Design the cross-member that supports a lengthwise lifting bar in the frame of a pipe clamp. Heights are measured upward from the machine's axis.

- The lifting bar is 50 mm wide and 40 mm high, with its centre at 426 mm. It must lie in the member, flush with its top.
- On each side stands a 40 mm square frame bar. Its centre is 442 mm from the axis, 30 degrees from the top, and two of its faces are parallel to that radius. The member joins the faces that look toward the middle.
- When the machine is slung, the lifting bar pulls upward with 14 kN.
- An air cylinder lies below: stay above 380 mm within 70 mm of the middle.
- All joints are welded. 30 a year.

The load crosses about 406 mm between the frame bars, so a plate on edge suits it. I laser-cut it from 20 mm S355, with no tooling for 30 a year.

The plate is 64 mm deep at the middle, from 382 to 446 mm, which keeps it above the cylinder. A notch 50.6 mm wide and 40 mm deep takes the lifting bar with 0.3 mm of play on each side.

The notch is the weak place. Bending there is 7 kN × 203 mm = 1.42 kN m. If only the 24 mm below it carried, the stress would be about 740 MPa. The bar must therefore be welded along both sides of the notch. With the full 64 mm working, stress falls to about 104 MPa. Those welds deserve inspection.

The ends slope down to meet the frame bars. They are 34 mm wide on 40 mm faces. The ledges, 4 mm above and 2 mm below, are too narrow for a fillet, so the welds run along the plate's two broad sides.

The part in FreeCAD (millimetres):

```python
"""Bridge. The spine, which is the lifting bar, is welded into its notch.

X points up from the machine's axis, Y to the side, and Z along the machine, through the plate's thickness.
"""

import FreeCAD as App
import Part
from FreeCAD import Vector

BAR, BAR_R, BAR_ANGLES = 40, 442, (30, 69, 107)
CRADLE_T = 20
BRIDGE_H = 64
TOP_PIVOT = (-795, 426)
SPINE = 50
SPINE_H = 40
UP = Vector(0, 0, 1)


def outline(*corners):
    """A polygon: corners (x, y)."""
    points = [Vector(x, y, 0) for x, y in corners]
    return Part.Face(Part.makePolygon(points + points[:1]))


def bar_point(angle, r, t):
    """A point of a lengthwise bar's section, as (up, to the side); t counts toward the top."""
    v = App.Rotation(UP, angle).multVec(Vector(r, -t, 0))
    return v.x, v.y


def both_sides(half):
    return [*half, *[(x, -y) for x, y in reversed(half)]]


top, notch, side = TOP_PIVOT[1] + SPINE_H / 2, SPINE / 2 + 0.3, BAR_ANGLES[0]
half = [(top - SPINE_H, notch), (top, notch), (top, 2 * SPINE), bar_point(side, BAR_R + 16, BAR / 2), bar_point(side, BAR_R - 18, BAR / 2), (top - BRIDGE_H, 2 * SPINE)]

result = outline(*both_sides(half)).extrude(UP * CRADLE_T)
Part.show(result)
```
